In the flank of a six-wheel sewer crawler, this gear passes torque from one neighbour to the next: both are spur gears of module 1.25 with 31 teeth and 8 mm face, their axes 38.75 mm to either side of its own. It turns on an 8 mm hardened pin through a drawn-cup needle bearing, 12 mm outside and 8 long, between two aluminium walls 9.5 mm apart; measured from the inner wall, the mating teeth lie from 1 to 9 mm. Each mesh carries up to 568 N at no more than 90 rpm, in grease and dry gas, and 2,400 gears are needed a year.

Equal centre distances and equal mates leave one choice of teeth: 31, module 1.25, over the full 8 mm face. At 568 N the root sees about 568/(8 × 1.25 × 0.36) = 158 MPa. Each tooth is loaded on one flank by one neighbour and on the other flank by the next, so the bending reverses every turn.

I hob the gear from 16MnCr5 and case-harden it 0.3 deep to 58 HRC, which leaves a tough core. The bore is ground after hardening to 11.985, so that the thin needle cup is pressed in and takes its true size from the gear.

Low hubs of 16 mm stand out 0.8 on one side and 0.3 on the other. They make the gear 9.1 long in its 9.5 room, so the small hub faces touch the aluminium walls and the teeth never do.

The model, in build123d:

```python
"""Idler gear."""

from math import acos, cos, degrees, pi, radians, tan
from build123d import *

UP = (0, 0, 1)
TRAIN_M, TRAIN_Z, TRAIN_W = 1.25, 31, 8  # spur train in each flank
BACKLASH = 0.07  # a module
IDLER_BORE = 11.985


def gear_section(m, teeth, bore, low, high, hub=0, before=0, behind=0):
    """A gear blank from low to high, with a hub that stands out before and behind it."""
    tip, edge = m * (teeth + 2), 0.3
    return [(bore, low - before, edge), *([(hub, low - before), (hub, low)] if before else []), (tip, low, edge), (tip, high, edge), *([(hub, high), (hub, high + behind)] if behind else []), (bore, high + behind, edge)]


IDLER_GEAR = gear_section(TRAIN_M, TRAIN_Z, IDLER_BORE, 1, 1 + TRAIN_W, hub=16, before=0.8, behind=0.3)


def chamfered(section):
    """The half section as (radius, z) points, its chamfers cut."""
    points, out = [Vector(c[0] / 2, c[1]) for c in section], []
    for k, (p, corner) in enumerate(zip(points, section)):
        ends = [p + (points[j % len(points)] - p).normalized() * corner[2] for j in (k - 1, k + 1)] if len(corner) > 2 else [p]
        out += [(round(q.X, 4), round(q.Y, 4)) for q in ends]
    return out


def revolved(section):
    return Solid.revolve(Face(Wire.make_polygon([(r, 0, z) for r, z in chamfered(section)])), 360, Axis.Z)


def prism(face, axis, start, end, mode=Mode.ADD):
    """Extrudes a face along an axis. Its two coordinates are (x, y) for "z", (x, z) for "y" and (y, z) for "x"."""
    plane, way = {"x": (Plane.YZ.offset(start), (1, 0, 0)), "y": (Plane.XZ.offset(-start), (0, 1, 0)), "z": (Plane.XY.offset(start), UP)}[axis]
    extrude(plane * face, amount=end - start, dir=way, mode=mode)


def cut(face, axis, start, end):
    prism(face, axis, start, end, Mode.SUBTRACT)


def flank(m, teeth, radius, play):
    """Half the angle that an involute tooth of 20 degrees spans at a radius."""
    pitch, pressure = m * teeth / 2, radians(20)
    roll = acos(min(1, pitch * cos(pressure) / radius))
    return (pi * m / 2 - play) / (2 * pitch) + tan(pressure) - pressure - tan(roll) + roll


def toothed(m, teeth, play):
    """A spur gear's face, with a tooth on +x."""
    radii = [m * (teeth / 2 + k) for k in (-1.25, -0.85, 0, 1)]
    spans = [flank(m, teeth, r, play * m) for r in radii]
    spans[0] = spans[1] + 0.2 * m / radii[0]
    edges = []
    for k in range(teeth):
        point = lambda j, side, tooth=k: Vector(radii[j], 0).rotate(Axis.Z, degrees(2 * pi * tooth / teeth + side * spans[j]))
        edges += [Edge.make_line(point(0, -1), point(1, -1)), Edge.make_three_point_arc(*[point(j, -1) for j in (1, 2, 3)]), Edge.make_three_point_arc(point(3, -1), point(3, 0), point(3, 1)),
                  Edge.make_three_point_arc(*[point(j, 1) for j in (3, 2, 1)]), Edge.make_line(point(1, 1), point(0, 1)), Edge.make_line(point(0, 1), point(0, -1, k + 1))]
    return Face(Wire(edges))


def gear(section, m, teeth, play=BACKLASH):
    """Adds a turned blank and cuts its teeth."""
    add(revolved(section))
    tip = max(c[0] for c in section)
    heights = [c[1] for c in section if c[0] == tip]
    cut(Face(Wire.make_circle(tip), [toothed(m, teeth, play).outer_wire()]), "z", min(heights), max(heights))


with BuildPart() as wheel:
    gear(IDLER_GEAR, TRAIN_M, TRAIN_Z)

result = wheel.part
```
